- Visible ceiling and front band over a robot's lidar slot; 3,000 a year. Millimetres from the floor under the robot's middle: x across, y rearward, z up.
- Above: a floor plate, underside z 254, with M4 threads at (±110, −115). M6 screw heads, 10.5 across, hang from it at (±149, −152).
- A trim piece starts at z 275.6. Its 3.9 mm screws rise at (±60, −220) and (±172, −186).
- Below: a lidar at (0, −140), top z 248. The wall behind it reaches back to y −79.
- Side skins begin at y −165, where their inner faces stand at x ±197.7; by y −82 these have swelled to ±204.7. The body outline is 408 wide, its front at y −245, with 78 mm corners.
- Two sensor beams at x ±125 slope down forward at 23° and cross z 254 to 251 at y −222 to −229.
- Indoors, wiped daily; only light knocks.

One moulding can be ceiling and front band together, so I use painted ABS with a 3 mm wall. The ceiling lies flat against the floor plate, from z 251 to 254, which leaves 3 mm over the lidar. It runs back to y −73, past the wall behind the lidar, so no gap shows behind the lidar. At each side a slit stays open between ceiling and side skin, 0.7 mm wide in front and 5.5 mm at the back; it shows only from below.

In front, a band follows the body outline up to z 274.4, 1.2 mm below the trim. It ends just ahead of the side skins; its ends lean by 3 degrees so the mould can shut off there. The band has 1 degree of draft, and its lower edge is rounded by 2 mm.

Holes of 5 mm pass the six screws, and holes of 13 mm clear the M6 heads. The two beam windows are 11 mm wide but 20 mm long, because a beam at 23 degrees crosses the ceiling at a long slant.

CAD program (FreeCAD, mm):

```python
"""Sill."""

import math
import FreeCAD as App
import Part
from FreeCAD import Vector

X = Vector(1, 0, 0)
Z = Vector(0, 0, 1)
SIDES = (-1, 1)


def corners(a, b):
    return [(i * a, j * b) for i in SIDES for j in SIDES]


def both_sides(*points):
    return [(s * a, b) for s in SIDES for a, b in points]


HALF_L = 245
BODY_HALF_W = 204
CORNER = (123, 162)  # centre of each upright corner
CORNER_R = 78
WALL = 3
SEAM = 0.6
DRAFT = 1
SLOT_TOP = 251
SLOT_END_Y = -85
SILL_SEAM = 275
JAMB_Y = -165
SILL_BOSSES = both_sides((60, -220), (172, -186))
SILL_SCREWS = both_sides((110, -115))
CASTOR_X = 125
FLOOR_SENSOR_AT = both_sides((CASTOR_X, -184))
FLOOR_WINDOW, FLOOR_WINDOW_Y = (11, 20), -224.5
PLATE_T = 4.76
FLOOR_Z = SLOT_TOP + WALL
PLATE_X = 162  # this and the next three lines place the M6 heads
PLATE_IN = PLATE_X - PLATE_T
UPRIGHT, UPRIGHT_Y = 15.875, (-152, 158)
UPRIGHT_X = PLATE_IN - UPRIGHT / 2

# angles at which the crowned sides and ends meet the round corners
SIDE_ANGLE = 2 * math.atan((BODY_HALF_W - CORNER[0] - CORNER_R) / CORNER[1])
END_ANGLE = 2 * math.atan((HALF_L - CORNER[1] - CORNER_R) / CORNER[0])


def tan(degrees):
    return math.tan(math.radians(degrees))


def arc(*points):
    return Part.Arc(*[Vector(x, y, 0) for x, y in points]).toShape()


def plan(inset=0):
    """The outline from above: four crowned sides, tangent to four round corners."""
    a, b, r = BODY_HALF_W - inset, HALF_L - inset, CORNER_R - inset
    cx, cy = CORNER
    px, py = cx + r * math.cos(SIDE_ANGLE), cy + r * math.sin(SIDE_ANGLE)
    qx, qy = cx + r * math.sin(END_ANGLE), cy + r * math.cos(END_ANGLE)
    mx, my = cx + r / math.sqrt(2), cy + r / math.sqrt(2)
    edges = []
    for s in SIDES:
        edges.append(arc((s * px, -py), (s * a, 0), (s * px, py)))
        edges.append(arc((-qx, s * qy), (0, s * b), (qx, s * qy)))
    for i, j in corners(1, 1):
        edges.append(arc((i * px, j * py), (i * mx, j * my), (i * qx, j * qy)))
    return Part.Face(Part.Wire(Part.sortEdges(edges)[0]))


def band_section(x, y):
    """The drafted wall and the rim of the floor, cut along y, with the outer top edge at x, y."""
    top = SILL_SEAM - SEAM
    r = 2
    lean = math.radians(DRAFT)

    def at(inset, z):
        return Vector(x, y + inset, z)

    # round edge between the wall and the underside
    arc_z = SLOT_TOP + r
    start_z = arc_z - r * math.sin(lean)
    start = (top - start_z) * tan(DRAFT)
    arc_in = start + r * math.cos(lean)
    middle = math.radians(225 + DRAFT / 2)
    wall_start = at(start, start_z)
    floor_start = at(arc_in, SLOT_TOP)
    bend = Part.Arc(
        wall_start,
        at(arc_in + r * math.cos(middle), arc_z + r * math.sin(middle)),
        floor_start,
    ).toShape()

    outside = Part.makeLine(at(0, top), wall_start)
    inside = Part.makePolygon([
        floor_start,
        at(10, SLOT_TOP),
        at(10, FLOOR_Z),
        at(WALL + (SILL_SEAM - FLOOR_Z) * tan(DRAFT), FLOOR_Z),
        at(WALL + SEAM * tan(DRAFT), top),
        at(0, top),
    ])
    return Part.Face(Part.Wire([outside, bend] + inside.Edges))


def turn(section, centre, start, end):
    """A section revolved about an upright axis, from one angle to another."""
    return section.rotated(centre, Z, start).revolve(centre, Z, end - start)


def make_band():
    """The front wall with its two round corners."""
    cx, cy = CORNER
    end = math.degrees(END_ANGLE)
    front_centre = Vector(0, -cy + cx / math.tan(END_ANGLE), 0)
    front = turn(band_section(0, -HALF_L), front_centre, -end, end)
    corner = turn(band_section(cx, -cy - CORNER_R), Vector(cx, -cy, 0), end, 90 - math.degrees(SIDE_ANGLE))
    return front.multiFuse([corner, corner.mirror(Vector(0, 0, 0), X)]).removeSplitter()


def discs(points, d):
    return [Part.makeCylinder(d / 2, WALL, Vector(x, y, SLOT_TOP)) for x, y in points]


def window(x, y):
    w, h = FLOOR_WINDOW
    box = Part.makeBox(w, h, WALL, Vector(x - w / 2, y - h / 2, SLOT_TOP))
    upright = [e for e in box.Edges if e.BoundBox.ZLength > WALL / 2]
    return box.makeFillet(3, upright)


def ahead_of_jamb(root):
    """What the band keeps of the outline; its ends lean by 3 degrees from the root, for the mould's shut-off."""
    points = [(JAMB_Y - SEAM - up * tan(3), root + up) for up in (-90, 90)] + [(-400, root + 90), (-400, root - 90)]
    outline = Part.makePolygon([Vector(-300, y, z) for y, z in points + points[:1]])
    return Part.Face(outline).extrude(X * 600)


def make_sill():
    """The ceiling of the lidar slot, with the band that shows above it."""
    band = make_band().common(ahead_of_jamb(SLOT_TOP))

    floor = plan(WALL + 1)
    floor.translate(Vector(0, 0, SLOT_TOP))
    floor = floor.extrude(Vector(0, 0, WALL))
    floor = floor.common(Part.makeBox(800, SLOT_END_Y + 12 + 400, 100, Vector(-400, -400, SLOT_TOP - 50)))

    sill = band.fuse(floor).removeSplitter()

    holes = discs(SILL_BOSSES + SILL_SCREWS, 5)
    holes += discs(both_sides((UPRIGHT_X, UPRIGHT_Y[0])), 13)  # room for the M6 heads
    holes += [window(x, FLOOR_WINDOW_Y) for x, _ in FLOOR_SENSOR_AT]
    return sill.cut(holes).removeSplitter()


result = make_sill()
Part.show(result)
```
